A robot's sensor lift is built on this plate on the bench, then fitted as one unit. Datum: the middle of the lift's rail; x right, y up, seen from the front.
- Behind: bracket nuts M4 at (±60, ±150); controller board on M3 posts at (±48, ±40).
- In front: a 450 mm rail on x 0, M3 every 25 mm, its screws reaching 4.5 mm past its foot.
- Motor behind at (32, −214): 22 mm pilot, M3 on a 31 mm square. Idler at (32, 234), adjustable for belt tension.
- Buffers, M3, at (−23, ±217.5). Optical switches at (−38, ±205), leads going back, M3 at y ±216 and ±222.
- Card reader, M3, at (89, 20) and (89, −30). Cable-chain anchor at (−56, 4) and (−56, 16).
- Chest frame: M4 at (±93, 211) and (±93, −208); a child may pull there with 100 N.
- Plugged leads cross at (84, −5) and (−67, 42), 17 mm wide.
- 300 a year.

Nearly everything here is a screw position, so I want one flat plate whose thickness holds threads. In 4.76 mm 5052 aluminium an M3 thread has nine turns. The rail's screws enter 4.5 mm and so end inside the plate, clear of the electronics behind.

It is laser-cut in one set-up, then drilled, tapped and countersunk, with no bends to pull the rail out of true. It measures 200 × 475 mm.

The motor centres in a 22.1 mm hole. The idler's spacer runs in a slot that is open at the top, and two M4 threads below it clamp the sliding tension block. The four screws to the brackets are countersunk, so the front stays flush.

Notches 28 mm deep in both long edges let leads pass to the back, and leave ears at the corners for the chest frame. Two 22.2 mm holes take bushes that pass a lead with its plug on.

CAD program (CadQuery, mm):

```python
"""Rail plate."""

import cadquery as cq

RAIL_L = 450  # rail length; cut to order
RAIL_PITCH = 25  # rail holes' pitch
RAIL_END = 5  # least distance from a rail hole to the rail's end
MOTOR_P = 31  # pitch of the four screw holes
MOTOR_PILOT = 22  # centring boss's diameter
BELT_C = 448  # distance between the pulleys' axes
CLEAR = {3: 3.4, 4: 4.5, 5: 5.5, 6: 6.6, 8: 9, 10: 10.5}  # clearance holes
LONG_BUSH = (22.2, 17.5)
HAT_SCREW_X = 60
TORSO_HATS = (900, 1200)
LIFT_Z = 1050
LIFT_TRAVEL = 400
BED_T, BED_W, BED_FOOT, BED_TOP = 4.76, 200, -235, 240
BELT_X = 32
MOTOR_Y = -214
IDLER_Y = MOTOR_Y + BELT_C
SPACER_D = 8
TENSION_SCREWS = (200, 216)
BUFFER_X = -23
BUFFER_D = 15
STRIKER = 10
BUFFER_Y = LIFT_TRAVEL / 2 + STRIKER + BUFFER_D / 2
OVERRUN = 5  # from where a switch trips to its buffer
SWITCH_X = -38
SWITCH_Y = LIFT_TRAVEL / 2 + STRIKER - OVERRUN
SWITCH_SCREWS = (11, 17)
SWITCH_WAY = 12
CHAIN_AT = (-10, 10, 10)
CHAIN_R = 28
CHAIN_WAY = (-67, 42)
LINK_H = 10
CHAIN_BLOCK = (10, 20)
CHAIN_BLOCK_SCREW = 6
READER_AT = (89, -5)
READER_WAY = 84
READER_SCREW = 25
CONTROL_HOLES = (48, 40)
GUIDE_Z = 1051.5
GUIDE_Y = 231
GUIDE_POST = (93, 21.5)


def pair(x, *rest):
    return [(-x, *rest), (x, *rest)]


def four(x, y, cy=0):
    return [(i * x, cy + j * y) for j in (-1, 1) for i in (-1, 1)]


def rail_screws():
    count = int((RAIL_L - 2 * RAIL_END) // RAIL_PITCH) + 1
    return [(0, RAIL_PITCH * (k - (count - 1) / 2)) for k in range(count)]


def motor_screws():
    return [(BELT_X + x, y) for x, y in four(MOTOR_P / 2, MOTOR_P / 2, MOTOR_Y)]


def switch_screws():
    return [(SWITCH_X, s * (SWITCH_Y + y)) for s in (-1, 1) for y in SWITCH_SCREWS]


def guide_screws():
    return four(GUIDE_POST[0], GUIDE_Y - GUIDE_POST[1], GUIDE_Z - LIFT_Z)


def reader_screws():
    return [(READER_AT[0], READER_AT[1] + y) for y, in pair(READER_SCREW)]


def bed_screws():
    return [spot for z in TORSO_HATS for spot in pair(HAT_SCREW_X, z - LIFT_Z)]


def bed_ways():
    return [(READER_WAY, READER_AT[1]), CHAIN_WAY]


def chain_block():
    """The middle of the foot of the block that holds the chain's fixed end."""
    return CHAIN_AT[0] - 2 * CHAIN_R + (LINK_H + CHAIN_BLOCK[0]) / 2, CHAIN_AT[1]


def chain_block_screws(x=0, y=0):
    return [(x, y + step) for step, in pair(CHAIN_BLOCK_SCREW)]


HEADS = {  # head diameter, head height, key or recess
    "ISO4762": {3: (5.5, 3, 2.5), 6: (10, 6, 5), 8: (13, 8, 6)},
    "ISO7380": {3: (5.7, 1.65, 2), 4: (7.6, 2.2, 2.5), 5: (9.5, 2.75, 3), 6: (10.5, 3.3, 4)},
    "ISO10642": {3: (6.7, 1.86, 2), 4: (8.96, 2.48, 2.5)},
    "TAPPING": {2.2: (4.2, 1.83, 2), 2.9: (5.5, 2.41, 3)},
}

m3 = [*rail_screws(), *switch_screws(), *reader_screws(), *four(*CONTROL_HOLES), (BUFFER_X, -BUFFER_Y), (BUFFER_X, BUFFER_Y)]

notches = (
    cq.Workplane("XY")
    .pushPoints(four(BED_W / 2, 125))
    .rect(56, 120)
    .extrude(BED_T)
    .edges("|Z")
    .fillet(12)
)
plate = (
    cq.Workplane("XY")
    .moveTo(0, (BED_FOOT + BED_TOP) / 2)
    .rect(BED_W, BED_TOP - BED_FOOT)
    .extrude(BED_T)
    .edges("|Z")
    .fillet(14)
    .cut(notches)
    .faces(">Z")
    .workplane(origin=(0, 0, 0))
    .moveTo(BELT_X, BED_TOP)
    .slot2D(2 * (BED_TOP - IDLER_Y) + 15, SPACER_D + 0.4, 90)
    .cutThruAll()
)
for spots, d in (
    (m3, 3),
    ([(BELT_X, y) for y in TENSION_SCREWS], 4),
    (motor_screws() + chain_block_screws(*chain_block()), CLEAR[3]),
    (guide_screws(), CLEAR[4]),
    (bed_ways(), LONG_BUSH[0]),
    ([(SWITCH_X, y) for y, in pair(SWITCH_Y)], SWITCH_WAY),
    ([(BELT_X, MOTOR_Y)], MOTOR_PILOT + 0.1),
):
    plate = plate.pushPoints(spots).hole(d)

result = plate.pushPoints(bed_screws()).cskHole(CLEAR[4], HEADS["ISO10642"][4][0], 90)
```
